- What it is: the visible leg of an ant-shaped walking robot, left side, one rigid lever from its top pivot to the foot.
- Datum: the top pivot, a 4 mm brass sleeve in a fork with a 3.6 mm gap. On the leg's side the fork reaches less than 6 mm from the pivot.
- Second pivot: an M3 screw 39 mm from the first and parallel to it, holding a pull rod that lies behind the leg.
- Standing: the line through both pivots points 41 degrees below level, and the foot meets the floor 100 mm out from the top pivot and 109 mm below it. The leg turns a few degrees while it carries.
- Load: up to 2.5 N upward at the foot, and up to 1.7 N across the leg's plane when an edge stops the foot in its swing.
- Floors are dry and indoors; mat edges may catch the foot, which swings across the leg's plane and is lifted 21 mm at each step.
- 60 pieces a year.

The leg is a bent lever loaded mostly in its own plane, so a flat plate shape does the work. It is printed solid in PETG on its rear face, with the beads along its length.

It is 3.6 mm thick. The first 9 mm are thinned to 3.2 mm on the front side only, which clears the fork and leaves the rear face flat for the bed. The outline swells in three segments, like an insect's leg. It is deepest near the rod's pivot, where it must hold the hole as well, and 3.4 mm at the ankle. There 2.5 N × 27 mm / 6.9 mm³ gives 10 MPa. The notch under the knee leaves 3.8 mm, and 2.5 N × 41 mm / 8.7 mm³ gives 12 MPa, still low for PETG.

A foot caught by an edge bends the plate its weak way. Where it leaves the fork it is 7.4 mm deep and 3.2 mm thick, and 1.7 N × 141 mm / 12.6 mm³ gives 19 MPa, under half of what PETG bears along its beads. The sleeve fits closer than the fork's cheeks and bears first, and beside its hole only 3.4 mm of the depth is left. There 1.7 N × 146 mm / 5.8 mm³ gives up to 43 MPa, close to all that PETG bears, so the first leg is held flat by its fork with 200 g hung from the foot before more are printed.

The foot stands on a heel rounded to 4 mm, so it rolls as the leg turns. The toe is turned up, but its tip stands only 0.6 mm off the floor and won't ride over a mat's edge: the 21 mm lift of each step has to clear it. The top pivot's hole is reamed to 4.03 mm, as play there is multiplied at the toe. The rod's hole is drilled to 3.1 mm through a 1 mm boss.

The part in build123d (millimetres):

```python
"""Leg left. The top pivot is the origin, and x runs through the rod's pivot, 41 degrees below level when standing. The rear face is z = 0."""

import math
from build123d import *

LEFT, RIGHT = -1, 1
UP = (Align.CENTER, Align.CENTER, Align.MIN)
DOWN = (Align.CENTER, Align.CENTER, Align.MAX)
LEAD_IN = 0.4
PIN_DRILL = 3.1
LEG_T, TONGUE_T, TONGUE_L, TONGUE_R = 3.6, 3.2, 9, 3.7
LEG_PIN, LEG_BOSS_D, LEG_BOSS_H = 39, 6, 1
KNEE = (77, -1)
HEEL, HEEL_R, TOE, TOE_R = (146, -16.3), 4, (154, -8.3), 1  # the toe is turned up, and the foot walks on its heel
LEG_BACK = [[(0, TONGUE_R), (16, TONGUE_R)], [(LEG_PIN, 5.2), (74, 3)], [(81, -0.6)], [(97, -5.8), (111, -14)],
            [(124, -15.3), (136, -15.2)], [(137, -14.4), (145, -12.6)], [(147, -8.2), (152.4, -6.6)], [TOE]]
LEG_BELLY = [[TOE, HEEL, (139, -18.3), (138, -19)], [(124, -18.8), (111, -17.4)], [(110, -18)],
             [(94, -13), (80, -5.4)], [(76, -3.2), (75, -3.6)], [(LEG_PIN, -5.4), (12, -TONGUE_R)], [(0, -TONGUE_R)]]
FORK_REAM = 4.03


def bore(plane, d, depth, lead_in=LEAD_IN):
    """A hole into the face at plane, with a chamfered mouth."""
    with BuildPart(plane, mode=Mode.PRIVATE) as tool:
        Cylinder(d / 2, depth, align=DOWN)
        Cone(d / 2, d / 2 + lead_in, lead_in, align=DOWN)
    return tool.part


def drill(at, out, d, depth, lead_in=LEAD_IN):
    """That hole with its mouth at a point, facing out."""
    return bore(Plane(at, z_dir=out), d, depth, lead_in)


side = LEFT

with BuildPart() as leg:
    with BuildSketch() as outline:
        with BuildLine():
            for runs in (LEG_BACK, LEG_BELLY):
                Polyline(runs[0])
                for before, run in zip(runs, runs[1:]):
                    swells = len(run) == 2 and math.dist(before[-1], run[0]) > 4
                    (ThreePointArc if swells else Polyline)(before[-1], *run)
            ThreePointArc((0, -TONGUE_R), (-TONGUE_R, 0), (0, TONGUE_R))
        make_face()
        for corner, radius in ((TOE, TOE_R), (HEEL, HEEL_R)):
            fillet(outline.vertices().sort_by_distance(corner)[0], radius)
    extrude(amount=LEG_T, dir=(0, 0, 1))
    with Locations((0, 0, TONGUE_T)):
        Box(2 * TONGUE_L, 10, LEG_T, align=UP, mode=Mode.SUBTRACT)
    with Locations((LEG_PIN, 0, LEG_T)):
        Cylinder(LEG_BOSS_D / 2, LEG_BOSS_H, align=UP)
    with BuildSketch(Plane.XY.offset(LEG_T)):  # the dimple at the knee
        with Locations(KNEE):
            Ellipse(2.8, 1, rotation=-25)
    extrude(amount=-0.4, mode=Mode.SUBTRACT)
    add(drill((0, 0, TONGUE_T), (0, 0, 1), FORK_REAM, TONGUE_T, 0.2), mode=Mode.SUBTRACT)
    add(drill((LEG_PIN, 0, LEG_T + LEG_BOSS_H), (0, 0, 1), PIN_DRILL, LEG_T + LEG_BOSS_H, 0.3), mode=Mode.SUBTRACT)
    if side == RIGHT:
        mirror(about=Plane.XZ, mode=Mode.REPLACE)

result = leg.part
```
